- Holds the outer rings of two ball bearings in line, inside a printed plastic housing, at four turning joints of a small robot.
- Datum: the sleeve's inner end, z = 0, on the joint's axis.
- Bearings: 25 x 32 x 4 at z = 0 to 4, and 30 x 42 x 7 at z = 16.5 to 23.5. Both go in from the outer end.
- Housing: bore 44.8 mm with a floor at z = 0 that supports the small ring; the sleeve is bonded in.
- A 29 mm hub turns inside. At two of the joints, flat 1.4 mm leads pass from outside to the hub through a housing opening, z = 5 to 14.5, 65 degrees either side of +x. They must not rub on a sharp metal edge.
- Load: about 60 N on a bearing, slow turning, indoors.
- 80 a year.

Printed plastic can't hold a bearing fit, and the two rings must share one axis. I turn the sleeve from hollow aluminium bar, with the outside and both seats in one chucking. The bores step down from the outer end, 42, 40 and 32 mm, so one boring bar reaches them all. The seats are 0.01 under the ring size for a light press, with 0.5 mm chamfers to start the rings. The step from 42 to 40 is the shoulder for the large ring; the small one rests on the housing's floor.

The outside is 44.5 mm, which leaves 0.15 all round for epoxy and spreads the 60 N over the printed bore.

Between the seats, the 40 mm chamber leaves the leads 5.5 mm beside the hub. A milled window takes away everything beyond 4 mm from the axis, about 80 degrees either side. That is wider than the housing's opening, so at the sides the leads bear on plastic. The window's upper and lower edges lie level with the opening's, and a deburring tool rounds them. All four joints get the window, to keep one part.

CAD program (build123d, mm):

```python
"""Bearing sleeve, one for each joint; at two of them leads pass its window, which faces +x.

Here the sleeve's inner end lies at z = 0.5, so all heights are 0.5 more than the brief's.
"""

from build123d import *

ADD = Mode.ADD
CUT = Mode.SUBTRACT
FAR = 150  # the length of a cut that runs right out of its piece
BEARING = BEARING_BORE, BEARING_OD, BEARING_WIDTH, _, _ = 30, 42, 7, (34.2, 37.8), (3, 22)  # 6806, with its lands and balls
INBOARD = INBOARD_BORE, INBOARD_OD, INBOARD_WIDTH, INBOARD_LANDS, _ = 25, 32, 4, (27.3, 29.7), (2, 26)  # 6705, at the inner end
BEARING_FOOT, INBOARD_FOOT = 17, 0.5
BEARING_TOP, INBOARD_TOP = BEARING_FOOT + BEARING_WIDTH, INBOARD_FOOT + INBOARD_WIDTH
SLEEVE_D = 44.5
SLEEVE_CHAMBER_D = 40
SEAT_GRIP = 0.01
SEAT_LEAD_IN = 0.5
SEATS = [(INBOARD_OD - SEAT_GRIP, INBOARD_FOOT, INBOARD_TOP + SEAT_LEAD_IN), (BEARING_OD - SEAT_GRIP, BEARING_FOOT, BEARING_TOP)]  # bore (M7), floor, mouth
SLEEVE_SILL = 4  # from the axis to the floor of its window, which is wider than the housing's mouth, so that the leads bear on plastic
MOUTH = (5.5, 15, 65)


def block(xs, ys, zs, mode=ADD):
    """A box between two values each of x, y and z."""
    with Locations(tuple(sum(span) / 2 for span in (xs, ys, zs))):
        Box(*(abs(b - a) for a, b in (xs, ys, zs)), mode=mode)


def about(half):
    return -half, half


def rod(sites, d, start, end, mode=ADD):
    """A cylinder along each site's axis."""
    with Locations(*[s * Pos(0, 0, (start + end) / 2) for s in sites]):
        Cylinder(d / 2, abs(end - start), mode=mode)


def cone(sites, d_low, d_high, low, high, mode=CUT):
    with Locations(*[s * Pos(0, 0, (low + high) / 2) for s in sites]):
        Cone(d_low / 2, d_high / 2, high - low, mode=mode)


HERE = [Location()]

with BuildPart() as sleeve:
    rod(HERE, SLEEVE_D, INBOARD_FOOT, BEARING_TOP)
    rod(HERE, SLEEVE_CHAMBER_D, SEATS[0][2], BEARING_FOOT, CUT)
    for d, floor, mouth in SEATS:
        rod(HERE, d, floor, mouth, CUT)
        cone(HERE, d, d + 2 * SEAT_LEAD_IN, mouth - SEAT_LEAD_IN, mouth)
    block((SLEEVE_SILL, FAR), about(FAR), MOUTH[:2], CUT)

result = sleeve.part
```
